Rollers under a gantry's track stop the trolley from pitching, and the front pair needs its own axles, because a gearbox flange comes within 10 mm of one axle's centre on the outside of the side plate. Nothing may stand out there. The plate is 12 mm thick and has an M12 thread right through. From its inner face, a sleeve of 40 mm foot diameter and 20.5 mm bore extends 29 mm, followed by a roller bearing of 20 mm bore and 20.6 mm width, with an inner ring of 33 mm outside diameter. The inner end can be reached while the plate is on the bench. An emergency stop puts 2.1 kN across the roller's middle. We need 24 a year.

With no room for a nut, the axle itself screws into the plate and ends 0.5 mm inside its outer face. It is tightened from the roller's side, by a 10 mm hexagon socket in a 27 mm head that presses on the inner ring only.

The weak spot is the thread relief, 9.4 mm across, right at the plate. It couldn't take the 2.1 kN × 39.3 mm = 83 N m in bending, so the clamped sleeve must. Tightened to 15 kN, the sleeve's 40 mm foot stays shut up to about 95 N m, and the neck sees 15,000 / 69 = 216 MPa of tension. That calls for C45 and a torque wrench.

The 20 mm seat therefore stops 4 mm short of the plate, so the head clamps the stack before any shoulder can touch. All of it is turned from bar but the hexagon, which is broached into a drilled hole.

CAD program (build123d, mm):

```python
"""Keeper axle."""

from build123d import *

X, Y, Z = Vector(1, 0, 0), Vector(0, 1, 0), Vector(0, 0, 1)
UNDER_TOP = (Align.CENTER, Align.CENTER, Align.MAX)
WHEEL_SEAT = 29
WHEEL_BEARING = 20.6
AXLE_HEAD = WHEEL_SEAT + WHEEL_BEARING
AXLE = dict(outside=[(13, -38), (16, -36.5), (16, -10), (19, -10), (19.99, -9.5), (19.99, AXLE_HEAD), (27, AXLE_HEAD), (27, AXLE_HEAD + 5), (25, AXLE_HEAD + 6)])
AXLE_KEY_L = 8
AXLE_KEY_HOLE = 11
KEEPER_AXLE = dict(outside=[(9.4, -11.5), (12, -10.2), (12, 4), (19, 4), (19.99, 4.5), *AXLE["outside"][5:]])  # it ends inside the front plate
KEEPER_RELIEF = dict(d=9.4, z=0.5, width=3.5)
KEEPER_KEY = 10


def at(x, y, z, way=Z, across=None):
    """A place whose own z points along way and whose own x along across."""
    return Plane((x, y, z), x_dir=across or (Y if abs(way.X) > 0.9 else X), z_dir=way).location


def drill(places, d, depth=None):
    """Holes right through, or to a depth from each place."""
    with Locations(*places):
        if depth:
            Cylinder(d / 2, depth, align=UNDER_TOP, mode=Mode.SUBTRACT)
        else:
            Hole(d / 2)


def hexagon(flats, z0, z1, mode=Mode.ADD):
    with BuildSketch(Plane.XY.offset(z0)) as sketch:
        RegularPolygon(flats / 2, 6, major_radius=False)
    extrude(sketch.sketch, z1 - z0, mode=mode)


def outline(points, plane=Plane.XY):
    with BuildSketch(plane) as sketch:
        Polygon(*points, align=None)
    face = sketch.sketch.face()
    return face if face.normal_at().dot(plane.z_dir) > 0 else -face


def half_section(outside, inside=None):
    bore = inside or [(0, outside[0][1]), (0, outside[-1][1])]
    return outline([(d / 2, z) for d, z in [*outside, *bore[::-1]]], Plane.XZ)


def groove(d, z, width, other):
    """A turned groove from diameter d to beyond the surface at diameter other."""
    low, high = sorted((d, other))
    revolve(half_section([(high, z), (high, z + width)], [(low, z), (low, z + width)]), Axis.Z, mode=Mode.SUBTRACT)


with BuildPart() as axle:
    revolve(half_section(**KEEPER_AXLE), Axis.Z)
    groove(**KEEPER_RELIEF, other=14)
    head = KEEPER_AXLE["outside"][-1][1]
    drill([at(0, 0, head)], KEEPER_KEY, AXLE_KEY_HOLE)
    hexagon(KEEPER_KEY, head - AXLE_KEY_L, head, Mode.SUBTRACT)

result = axle.part
```
